A mains cable enters a fan motor through a slot in its cast flange. This part seals the slot and keeps pull off the soldered ends. Heights are from the flange's mounting face, radii from the fan's axis.

- Cable: 6.5 mm sheath of EPDM rubber, four 1.8 mm cores that turn off into the motor.
- Slot: radial, open at the face, 9.3 mm wide there and 8.8 at height 6.6, with a rounded roof at 8.6. Its round inner end is centred at radius 27.
- A roof 13 mm wide covers the slot from radius 33 outward, between heights 8.6 and 10.3.
- A ledge about 15 mm wide surrounds the inner end at height 5.5. A flat cover closes the space at height 11.
- Nothing may stand below the face inside radius 39; beyond it, a window lets the cable through.
- A wheel turns at height 7 from radius 59 outward.
- Pull: 60 N. Splash water, −25 to +50 °C.
- 200,000 a year.

The pull has to end in the flange, so the part needs a shoulder that cannot pass the slot. I mould it in EPDM directly onto the stripped cable, which lies in the parting face. The bond to the sheath is about 21 mm long, but most of it lies in the sleeve outside, which is too soft to carry pull back to the shoulder. I count only the 3.4 mm inside the foot: 60 N over π × 6.5 × 3.4 mm² is 0.86 MPa. A sound vulcanised bond between rubbers bears that; a greasy or poorly cured one may not, so the first parts need a pull test at 60 N.

The foot is 15 mm wide and stops against the roof's inner face. It is 0.25 mm oversize towards both ledge and cover, so closing the cover squeezes it tight. Two pads take that squeeze, and the cores leave sideways between them. Below the foot, a plug 9.5 mm wide fills the slot's inner end under slight pressure.

Outside, an 8.2 mm sleeve follows the cable through a 30 degree elbow towards the window. A straight sheath centred in the slot would reach height 7.6 and touch the wheel at 7. A band of 8.6 mm steadies the sleeve in the slot.

The part in build123d (millimetres):

```python
"""Cable grommet. Vulcanised onto the sheath. Its foot is shut in between well, saddle and winding cover, and takes pull, push and twist."""

import math
from build123d import *

FACE_R = 39.5
FACE_T = 2.5
CAST_DRAFT = 3
SLOT_AT = 27
SLOT_W = 9
SLOT_DEEP = 8.6
SADDLE_FROM, SADDLE_WALL, WELL_Z = 33, 1.7, 5.5  # the grommet's foot lies on the well, behind the saddle
COVER_Z = 11
CABLE_D = 6.5
SLEEVE_D, SLEEVE_L, ELBOW_AT, ELBOW_ANGLE, ELBOW_BEND = 8.2, 10, 41, 30, 10
BAND_AT, BAND_D, BAND_W = 37.5, 8.6, 1
FOOT_W, FOOT_T, FOOT_PAD, PLUG_Z, SQUEEZE = 15, 3, 3.5, 3, 0.25
BUNDLE_D, BUNDLE_BEND, CABLE_OUT = 4.4, 3, 2
CABLE_Z = SLOT_DEEP / 2
STOP_AT = SADDLE_FROM + (SLOT_DEEP + SADDLE_WALL - FACE_T) * math.tan(math.radians(CAST_DRAFT))
UP = (Align.CENTER, Align.CENTER, Align.MIN)


def past_elbow(length):
    return ELBOW_AT + length * math.cos(math.radians(ELBOW_ANGLE)), CABLE_Z - length * math.sin(math.radians(ELBOW_ANGLE))


def cable_run(d, start, length):
    """A round run along the slot and through the elbow, which turns it away from the wheel."""
    with BuildPart() as run:
        with BuildLine(Plane.XZ):
            FilletPolyline((start, CABLE_Z), past_elbow(0), past_elbow(length), radius=ELBOW_BEND)
        with BuildSketch(Plane.YZ.offset(start)), Locations((0, CABLE_Z)):
            Circle(d / 2)
        sweep()
    return run.part


def make_cable_end():
    """What lies in the grommet: the sheath, and the four cores that turn into the motor, drawn as one bundle"""
    stripped, top = SLOT_AT + BUNDLE_BEND, WELL_Z + FOOT_T
    with BuildPart() as end:
        with BuildLine(Plane.XZ):
            FilletPolyline((SLOT_AT, top), (SLOT_AT, CABLE_Z), (stripped + 1, CABLE_Z), radius=BUNDLE_BEND)
        with BuildSketch(Plane.XY.offset(top)), Locations((SLOT_AT, 0)):
            Circle(BUNDLE_D / 2)
        sweep()
        add(cable_run(CABLE_D, stripped, SLEEVE_L + CABLE_OUT))
    return end.part


with BuildPart() as grommet:
    for z, width in (PLUG_Z, SLOT_W + 2 * SQUEEZE), (WELL_Z - SQUEEZE, FOOT_W):  # plug and foot
        with BuildSketch(Plane.XY.offset(z)):
            SlotCenterPoint((FACE_R, 0), (SLOT_AT, 0), width)
        extrude(amount=COVER_Z + SQUEEZE - z)
    split(bisect_by=Plane.YZ.offset(STOP_AT), keep=Keep.BOTTOM)
    nose = SLOT_AT - FOOT_W / 2
    with Locations(((nose + STOP_AT) / 2, 0, WELL_Z + FOOT_T)):  # the cores leave sideways between two pads
        Box(STOP_AT - nose - 2 * FOOT_PAD, FOOT_W, COVER_Z, align=UP, mode=Mode.SUBTRACT)
    with Locations(Location((SLOT_AT, 0, CABLE_Z), (0, -90, 0))):
        Sphere(SLEEVE_D / 2, 0, align=UP)
    add(cable_run(SLEEVE_D, SLOT_AT, SLEEVE_L))
    with Locations(Location((BAND_AT, 0, CABLE_Z), (0, 90, 0))):
        Cylinder(BAND_D / 2, BAND_W)
    add(make_cable_end(), mode=Mode.SUBTRACT)

result = grommet.part
```
